- Outer half of a toy robot's thigh cover; it serves either leg. Datum: x outward, y rearward, z from the floor.
- The inner half meets it at x = 36.5. Its 2.6 x 8 tapping screws come from inside and need something to bite at (y, z) = (0, 124) and (0, 164), from x = 33 on, where the floors of its 5.6 mm sockets lie.
- Between the halves is the leg's lever, 13 mm wide: a plate at x = 34.5 to 38.5 that runs on upward, with 1.6 mm edges out to x = 41.5 below z = 200. It has a 5.6 mm round hole at z = 164, and at z = 124 a slot 5.6 wide and 6.6 high. Its hub at the hip, 10 mm across, ends at x = 49.
- Two levelling links move inside the cover, 5.5 mm wide, at y = ±14 and x = 41.5 to 47.5. Their 8 mm hubs at the hip also end at x = 49.
- Hip pin: 6 mm, z = 184, ending at x = 63. Its clip, 15.3 mm across, lies at x = 58.2 to 59.5.
- A 33 mm trim disc with a 5 mm rod below it sits at x = 62. Its 2.9 mm pegs are at z = 134 and 155.
- A shin boss of 8.4 mm crosses along y at x = 36.5, z = 140.
- The torso begins at z = 208.8; below z = 160 stay within y = ±22.8, clear of the knee cap's edge, which closes in from there at x = 50 to ±13 at x = 68.
- No walking load, but the clip keeps the leg from sliding off the hip pin, and bears on this cover to do so. 200,000 a year.

This is armour, and the lever does the work, so a 1.6 mm ABS shell is enough. It is injection moulded and painted, with a raised band and lines outside to break up the plain face.

Two posts, 5.4 mm at their tips, pass through the lever and take the screws from the inner half. The upper one, in the round hole, sets the height. The lower one can float 0.5 mm either way in its slot, so two mouldings that shrink differently still go together. Fins beside the posts stand on the lever's face and fix the cover sideways.

The hip clip would spoil the outside, so it sinks into a cup 16.3 mm wide with its floor at x = 58, and the disc covers it. A 6.4 mm hole lets the pin through. The cup's floor is 2 mm thick and runs against the clip, which so keeps the leg on its pin. A straight pull of 90 N shears the floor over π × 16.3 × 2 = 102 mm², at 0.9 N/mm². Bending asks more: the clip's flat side begins at 9 mm across, 3.65 mm inside the cup's wall, so along that wall the floor sees up to 90 × 3.65 / (π × 16.3 × 2² / 6) = 9.6 N/mm². ABS yields at about 40. Round the cup, a pad brings the curved shell out to a flat seat at x = 62, and a narrow strip does the same for the rod.

Notches at the seam let the lever out at the top and the shin's boss through.

The part in FreeCAD (millimetres):

```python
"""Thigh outer."""

import math

import FreeCAD as App
import Part
from FreeCAD import Vector

WALL = 2
LEG_WALL = 1.6  # thighs and shins are covers, and carry no walking load
RIB = 1.4
DRAFT = 1  # degrees
PIN_DRAFT = 0.6  # on bosses, ribs and bores
SHUT_DRAFT = 3  # on the edges of openings, where the mould's halves shut on each other
PLAY = 0.2  # between mouldings that move
FAR = 70  # longer than any boss
PILOT_D = 2.1
POST_D = 5.4
WELL_BOSS_D = 8.4
WELL_FLOOR = 1.8
SOCKET = 1.5
PEG_D = 3
HIP_Z = 184
LEVER_X = 36.5
LEVER_W = 13
LEVER_T = 4
HIP_PIN_D = 6
THIGH = [(115, 17.5, 61, -20.4, 20.4, 3.6), (140, 16.5, 61.5, -21, 21, 3.6), (162, 15, 61.5, -22, 22, 3.6),
         (178, 14, 61.5, -23, 23, 3.6), (207, 14, 61.5, -23, 23, 3.6)]  # z, x0, x1, y0, y1, fullness
THIGH_TOP = 22
THIGH_LINES, THIGH_BAND, THIGH_STRIP = (157, 173, 189), 7, 2.6
THIGH_SCREWS = [((0, z), LEVER_X - LEVER_T / 2 - WELL_FLOOR - SOCKET) for z in (124, 164)]
DISC_X = 62
DISC_D = 33
DISC_ROD_W = 5
DISC_KNOB_Z = 134
DISC_PEGS = [(0, DISC_KNOB_Z), (0, 155)]
SHIN_RIM = 124.5  # the top rim at the seam; it rises toward the knee
SHIN_FRONT_SCREW = (LEVER_X, 140)
CLIP_D = 15.3
CLIP_X = 58


def spot(axis, u, v, h):
    """The point at h along an axis; u and v are the two other coordinates in their order."""
    return Vector(*{"X": (h, u, v), "Y": (u, h, v)}[axis])


def prism(y0, y1, z0, z1, x0, x1, draft=DRAFT):
    """A rectangle at x0, extruded to x1 and narrowing by the draft."""
    by = (x1 - x0) * math.tan(math.radians(draft))
    wedge = Part.makeWedge(z0, x0, y0, y0 + by, z0 + by, z1, x1, y1, y1 - by, z1 - by)
    # the wedge's x, y and z become z, x and y
    wedge.Placement = App.Placement(Vector(0, 0, 0), App.Rotation(Vector(1, 1, 1), 240))
    return wedge


def turned(axis, at, profile):
    """A closed profile of (radius, h), revolved about the axis through at."""
    points = [spot(axis, at[0] + 0.6 * r, at[1] + 0.8 * r, h) for r, h in profile]
    flat = Part.Face(Part.makePolygon(points + points[:1]))
    return flat.revolve(spot(axis, at[0], at[1], 0), spot(axis, 0, 0, 1), 360)


def post(axis, at, root, tip, d, draft=PIN_DRAFT):
    """A round boss, or the core pin of a hole: d across at its tip, and wider toward its root."""
    return turned(axis, at, [(0, root), (d / 2 + abs(tip - root) * math.tan(math.radians(draft)), root), (d / 2, tip), (0, tip)])


def taper(length):
    return abs(length) * math.tan(math.radians(PIN_DRAFT))


def bore(axis, at, h0, h1, d, lead=0.3):
    """A bore with a lead-in at both mouths."""
    return turned(axis, at, [(0, h0 - lead), (d / 2 + 2 * lead, h0 - lead), (d / 2, h0 + lead),
                             (d / 2, h1 - lead), (d / 2 + 2 * lead, h1 + lead), (0, h1 + lead)])


def screw_post(screw, length=FAR, grip=WELL_FLOOR):
    at, seat = screw
    return post("X", at, seat + grip + length, seat + grip, POST_D)


def pilot(screw, depth=7.5, grip=WELL_FLOOR):
    at, seat = screw
    profile = [(0, -0.05), (PILOT_D / 2 + 0.3, -0.05), (PILOT_D / 2 + taper(3), 0.4), (PILOT_D / 2 + taper(3) - taper(depth), depth), (0, depth)]
    return turned("X", at, [(r, seat + grip + h) for r, h in profile])


def inside(room, features):
    """Bosses and ribs, ending in the wall of a half shell; they may stand out past its parting."""
    beyond = Part.makeBox(500, 1000, 1000, Vector(LEVER_X - 0.5 - 500, -500, -500))
    space = room.fuse(beyond)
    return [solid for feature in features for solid in space.common(feature).Solids]


def spline(points, start, end):
    """The cubic spline through points at the parameters 0, 1, 2 and on, with its derivatives at both ends."""
    last = len(points) - 1
    parts, shares = [start], [0]
    for i in range(1, last):
        pivot = 4 - shares[-1]
        parts.append(((points[i + 1] - points[i - 1]) * 3 - parts[-1]) * (1 / pivot))
        shares.append(1 / pivot)
    speeds = [end]
    for part, share in zip(parts[::-1], shares[::-1]):
        speeds.append(part - speeds[-1] * share)
    speeds = speeds[::-1]
    poles = [points[0], points[0] + start * (1 / 3)]
    for i in range(1, last):
        poles.append(points[i] * 2 - points[i + 1] + (speeds[i] * 2 + speeds[i + 1]) * (1 / 3))
    poles += [points[-1] - end * (1 / 3), points[-1]]
    curve = Part.BSplineCurve()
    curve.buildFromPolesMultsKnots(poles, [4] + [1] * (last - 1) + [4], [float(k) for k in range(last + 1)], False, 3)
    return curve


def section(z, x0, x1, y0, y1, n, mid, slope):
    """The outline across Z at z, from mid out to x1: y0 to y1 wide at mid. n: 2 an ellipse, 3 full, 6 nearly square. It leans in from mid by slope, the draft."""
    y, half, high = (y0 + y1) / 2, (y1 - y0) / 2, x1 - mid
    lean = min(slope * abs(high), 0.6 * half)
    fine = []
    for k in range(201):
        t = k * math.pi / 200
        r = abs(math.sin(t)) ** (2 / n) if 0 < k < 200 else 0
        fine.append(Vector(mid + high * r, y - (half - lean * r) * math.copysign(abs(math.cos(t)) ** (2 / n), math.cos(t)), z))
    run = [0]
    for a, b in zip(fine, fine[1:]):
        run.append(run[-1] + (b - a).Length)
    points = [fine[0]]
    for k in range(1, 12):
        s = run[-1] * k / 12
        i = max(j for j, length in enumerate(run) if length <= s)
        points.append(fine[i] + (fine[i + 1] - fine[i]) * ((s - run[i]) / (run[i + 1] - run[i])))
    points.append(fine[-1])
    speed = run[-1] / 12 / math.hypot(lean, high)
    curve = spline(points, Vector(high, lean, 0) * speed, Vector(-high, lean, 0) * speed)
    return Part.Wire([curve.toShape(), Part.LineSegment(fine[-1], fine[0]).toShape()])


def rounded(row, depth):
    """Rows that close the top end over depth: a barrel, which narrows at its tip, for draft."""
    z, x0, x1, y0, y1, n = row
    y, out = (y0 + y1) / 2, []
    for f in (0.12, 0.2, 0.3, 0.4, 0.5, 0.6, 0.7, 0.8, 0.87, 0.93, 0.97, 0.99, 1):
        fx = 1 - (1 - f) ** 4 * 1.3
        out.append((z - depth * (1 - math.sqrt(1 - f * f)), LEVER_X + (x0 - LEVER_X) * fx, LEVER_X + (x1 - LEVER_X) * fx,
                    y + (y0 - y) * f, y + (y1 - y) * f, n))
    return out


def even(rows, count=22):
    """Rows at even steps, on curves that pass through the given ones and never overshoot them."""
    steps = [math.hypot(b[0] - a[0], max(abs(v - u) for u, v in zip(a[1:5], b[1:5]))) for a, b in zip(rows, rows[1:])]
    rates = [[(v - u) / h for u, v in zip(a, b)] for a, b, h in zip(rows, rows[1:], steps)]
    slopes = [rates[0], *([2 * p * q / (p + q) if p * q > 0 else 0 for p, q in zip(a, b)] for a, b in zip(rates, rates[1:])), rates[-1]]
    out = []
    for i in range(count):
        s, k = i * sum(steps) / (count - 1), 0
        while k < len(steps) - 1 and s > steps[k]:
            s, k = s - steps[k], k + 1
        t, h = s / steps[k], steps[k]
        out.append([(1 + 2 * t) * (1 - t) ** 2 * a + t * (1 - t) ** 2 * h * p + t * t * (3 - 2 * t) * b + t * t * (t - 1) * h * q
                    for a, b, p, q in zip(rows[k], rows[k + 1], slopes[k], slopes[k + 1])])
    return out


def laid(rows, wall):
    """The rows, moved in by a wall and closed at their top."""
    def slope(k, i):
        a, b = rows[max(k - 1, 0)], rows[min(k + 1, len(rows) - 1)]
        return (b[i] - a[i]) / (b[0] - a[0])

    moved = [(r[0], *(r[i] + wall * math.hypot(1, slope(k, i)) * (1 if i % 2 else -1) for i in range(1, 5)), r[5]) for k, r in enumerate(rows)]
    tip = (moved[-1][0] - wall, *moved[-1][1:])
    return even(moved[:-1] + rounded(tip, THIGH_TOP - wall)[::-1])


def body(rows, wall=0, draft=1.5):
    """The outer half of a smooth solid through rows, less a wall (or plus, if negative). With a wall it reaches 1 past the parting."""
    rows = laid(rows, wall)
    mid = LEVER_X - (1 if wall else 0)
    near = [(rows[max(k - 1, 0)], rows[min(k + 1, len(rows) - 1)]) for k in range(len(rows))]
    steep = [min(math.hypot(1, max(abs(b[3] - a[3]), abs(b[4] - a[4])) / (b[0] - a[0])), 4) for a, b in near]
    wires = [section(*r, mid, math.tan(math.radians(draft)) * s) for r, s in zip(rows, steep)]
    return Part.makeLoft(wires, True, False, False, 8)


def thigh_form(wall):
    ends = prism(-40, 40, THIGH[0][0], HIP_Z + 40, LEVER_X - 2, LEVER_X + 30, SHUT_DRAFT)  # drafts the lower rim, inside the shin
    return body(THIGH, wall).common(ends).Solids[0]


def thigh_notches():
    return [prism(-LEVER_W / 2 - PLAY, LEVER_W / 2 + PLAY, HIP_Z, HIP_Z + 30, LEVER_X - 1, LEVER_X + LEVER_T / 2 + PLAY),
            post("Y", SHIN_FRONT_SCREW, -30, 30, WELL_BOSS_D + 1, 0)]


def thigh_shell():
    """The outer half with its seam band and lines, and the ways for lever and shin screw."""
    lines = [prism(-30, 30, z - 0.8, z + 0.8, LEVER_X, LEVER_X + 30, PIN_DRAFT) for z in THIGH_LINES]
    band = prism(-30, 30, THIGH[0][0] + 2, HIP_Z + 12, LEVER_X, LEVER_X + THIGH_BAND)
    strip = prism(-30, 30, SHIN_RIM + 2.5, THIGH_LINES[1] + 3, LEVER_X, LEVER_X + THIGH_STRIP)
    shell = thigh_form(0)
    shell = shell.multiFuse(thigh_form(-0.35).common(band.multiFuse(lines)).Solids).removeSplitter()
    shell = shell.multiFuse(thigh_form(-0.65).common(strip).Solids).removeSplitter()
    shell = shell.cut(thigh_form(LEG_WALL)).removeSplitter()
    for notch in thigh_notches():
        shell = shell.cut(notch)
    return shell.removeSplitter()


def clip_cup(wall):
    """The recess for the hip clip, or its outside."""
    return post("X", (0, HIP_Z), DISC_X + 1 - wall, CLIP_X - wall, CLIP_D + 1 + 2 * wall)


face = LEVER_X + LEVER_T / 2
room = thigh_form(WALL / 2)

thigh = thigh_shell()
disc = post("X", (0, HIP_Z), DISC_X - 9, DISC_X, DISC_D - 1, DRAFT).cut(room)
thigh = thigh.multiFuse(disc.Solids).removeSplitter()
rod = prism(-DISC_ROD_W / 2 + 0.3, DISC_ROD_W / 2 - 0.3, DISC_KNOB_Z - 4, HIP_Z, DISC_X - 1.6, DISC_X)
thigh = thigh.fuse(rod).removeSplitter()

posts = [screw_post(s) for s in THIGH_SCREWS]
fins = [prism(-RIB / 2, RIB / 2, z - 5, z + 5, face, DISC_X, -PIN_DRAFT) for (_, z), _ in THIGH_SCREWS]
thigh = thigh.multiFuse(inside(room, posts + fins)).removeSplitter()

for screw in THIGH_SCREWS:
    thigh = thigh.cut(pilot(screw, 24))
for at in DISC_PEGS:
    thigh = thigh.cut(post("X", at, DISC_X + 1, DISC_X - 5, PEG_D + 0.1, 0))
thigh = thigh.removeSplitter()

thigh = thigh.fuse(clip_cup(WALL)).removeSplitter()
thigh = thigh.cut(clip_cup(0))
thigh = thigh.cut(bore("X", (0, HIP_Z), CLIP_X - WALL, CLIP_X, HIP_PIN_D + 2 * PLAY, lead=0.2))

result = thigh.removeSplitter()
Part.show(result)
```
